- Removable lid over a cart's batteries and over the cable way at its steering pivot.
- Datum: y from the nose, x from the centre plane, z from the floor.
- Area to close: y 563 to 1,140, over the full 550 mm body. It rests on wall edges at z 305.
- Threads below: M4 at x ±215, y 715 and 1,116.
- The pivot's opening is 150 mm wide, from y 460 to 560, in a plate whose top is at z 302.
- Fitters must take the lid out with the upper deck in place. Posts 40 mm across stand at x ±246, y 510 and 1,310. Rails behind y 1,144 rise to z 314, and so do their end plugs, which reach forward to y 1,140.
- Nobody stands on it. Dry indoor use, 150 a year.

How the lid comes out settles its shape. Lifted 40 mm it clears the rails, and moved 100 mm back it can slide out sideways between the posts.

A separate lid for the pivot would be one more loose piece, so the main sheet carries a tongue. It is 170 mm wide and reaches forward to y 450, which overlaps the opening by 10 mm at its sides and front. It passes 3 mm above the plate there. After the move back, its tip is at y 550 and clears the front posts, which end at y 530. The rear edge, at 1,238, stays ahead of the rear posts.

In place, the rear edge ends at y 1,138. At 1,140 it would touch the rails' end plugs, with no gap for paint or for scatter in cutting and welding; now it has 2 mm. The cross wall there is 3 mm thick, from y 1,137 to 1,140, so the edge still rests on it and nothing stays open.

S235 of 2 mm is stiff enough for a lid that rests on both side walls and two cross walls, and at about 5.3 kg one person can handle it. It stays flat: laser-cut, with four 4.5 mm holes, then powder coated. Corners are rounded, most of all on the tongue.

CAD program (build123d, mm):

```python
"""Deck cover. The origin lies on its underside in the centre plane, at y 563 and z 305 from the brief's datum."""

from build123d import *

HALF = 275  # half width
STEP_Y = 1140
BULKHEAD_Y = (739, STEP_Y)
COVER_Y, COVER_T, COVER_SCREW_X, COVER_SCREW_IN = 563, 2, 215, 24
COVER_GAP = 2  # to the end plugs of the rails behind
STEER_Y = 500
SERVICE_HALF, SERVICE_Y = 75, -40  # opening over the pivot, under the deck cover
CLEAR = {3: 3.4, 4: 4.5, 5: 5.5, 6: 6.6, 8: 9, 10: 11}
UP = (0, 0, 1)
RIGHT = (1, 0, 0)
BACK = (0, 1, 0)
SIDES = (-1, 1)
CUT = Mode.SUBTRACT
ON = (Align.CENTER, Align.CENTER, Align.MIN)


def facing(point, way, across=None):
    """A place whose z axis points along way."""
    return Location(Plane(origin=point, x_dir=across or (BACK if abs(way[0]) > 0.9 else RIGHT), z_dir=way))


def boss(d, length, points, way=UP, mode=Mode.ADD):
    with Locations(*[facing(p, way) for p in points]):
        Cylinder(d / 2, length, align=ON, mode=mode)


def holes(d, depth, points, way=UP):
    boss(d, depth, points, way, CUT)


COVER_SCREWS = [(s * COVER_SCREW_X, y - COVER_SCREW_IN) for s in SIDES for y in BULKHEAD_Y]

with BuildPart() as cover:
    with BuildSketch():
        RectangleRounded(2 * HALF, STEP_Y - COVER_GAP - COVER_Y, 4, align=(Align.CENTER, Align.MIN))
        RectangleRounded(2 * SERVICE_HALF + 20, 2 * (COVER_Y - STEER_Y - SERVICE_Y + 10), 20)  # tongue over the pivot
    extrude(amount=COVER_T)
    holes(CLEAR[4], COVER_T, [(x, y - COVER_Y, 0) for x, y in COVER_SCREWS])

result = cover.part
```
